Design the fixed half of a hinge for the sheet steel door of an indoor cabinet. Three of them stand on the cabinet's front rim. The pin's axis is the datum.

- Pin: 4.8 mm thick, upright, dropped in from above. Its axis is 12.5 mm in front of the rim.
- The door's own knuckle, 12 mm high, turns on the pin at mid-height and needs up to 1 mm of free height.
- The rim is 1.5 mm thick and has a slot of 2.2 x 16.2 mm to locate the part, centred 13.5 mm from the axis, toward the cabinet's middle.
- The door opens 195°. Its rounded corner then sweeps behind the pin on a radius of 11.3 mm, and must touch nothing.
- The shut door's skin is 9 mm in front of the axis.
- The door's side flange runs back from the skin, 5 mm outward of the axis. At each hinge it is notched over a height of 38 mm, and there ends 0.5 mm in front of the axis, so that it can pass the part.
- Door: 7 kg, centre of mass 218 mm from the axis, outer hinges 826 mm apart.
- Yearly need: 1,200.

A door that folds right back needs free space behind its pin. The arm leaves the knuckle on the front side, runs past the pin and only then turns back to the rim. The leg's inner face is 12.5 mm from the axis, as is the rim, so the door's corner clears both by 1.2 mm.

The leaf is laser cut from 2 mm S235, folded, and curled to a 5 mm bore. A 13 mm window takes the door's knuckle and leaves two knuckles of 11 mm, joined by a web 10 mm deep along the rim.

With the door open, an outer hinge is pulled by 70 N x 218 / 826 = 18 N. At 13.5 mm, on two arms of 11 x 2 mm (14.7 mm³), that gives 17 MPa.

A 2 x 16 mm tab drops into the rim's slot and sets the position for welding. The leaf is coated with the cabinet.

The model, in CadQuery:

```python
"""Box leaf. Two knuckles on an angle that stands on the rim; the door's flange swings in behind them."""

import math

import cadquery as cq

SHEET = 1.5
PLATE = 2
LEAF_TAB = 16
KNUCKLE_BORE, PIN_INSET = 5, 5
PIN_Y = -12.5
LEAF_HEIGHT, LEAF_WINDOW, LEAF_REACH, LEAF_WEB = 35, 13, 14.5, 10


def hinge_section(reach, leg):
    """A knuckle curled about the origin, its arm along x, and a leg folded toward y."""
    bore = KNUCKLE_BORE / 2
    outer = bore + PLATE
    fold = 2 * PLATE  # outer radius of the fold
    fold_x, fold_y = reach - fold, fold - outer
    diagonal = math.sqrt(0.5)
    return (
        cq.Workplane("XY")
        .moveTo(bore, 0)
        .lineTo(outer, 0)
        .threePointArc((-outer * diagonal, outer * diagonal), (0, -outer))
        .lineTo(fold_x, -outer)
        .tangentArcPoint((reach, fold_y), relative=False)
        .lineTo(reach, leg)
        .lineTo(reach - PLATE, leg)
        .lineTo(reach - PLATE, fold_y)
        .tangentArcPoint((fold_x, -bore), relative=False)
        .lineTo(0, -bore)
        .threePointArc((-bore * diagonal, bore * diagonal), (bore, 0))
        .close()
    )


leaf = hinge_section(LEAF_REACH, -PIN_Y).extrude(LEAF_HEIGHT / 2, both=True)
leaf = leaf.cut(
    cq.Workplane("XY")
    .box(3 * LEAF_REACH, LEAF_REACH, LEAF_WINDOW)
    .translate((0, -PIN_Y - LEAF_WEB - LEAF_REACH / 2, 0))
)
leaf = leaf.cut(cq.Workplane("XY").box(2 * PIN_INSET, 2 * PIN_INSET, LEAF_WINDOW))
leaf = leaf.union(
    cq.Workplane("XY")
    .box(PLATE, SHEET, LEAF_TAB)
    .translate((LEAF_REACH - PLATE / 2, SHEET / 2 - PIN_Y, 0))
)

result = leaf
```
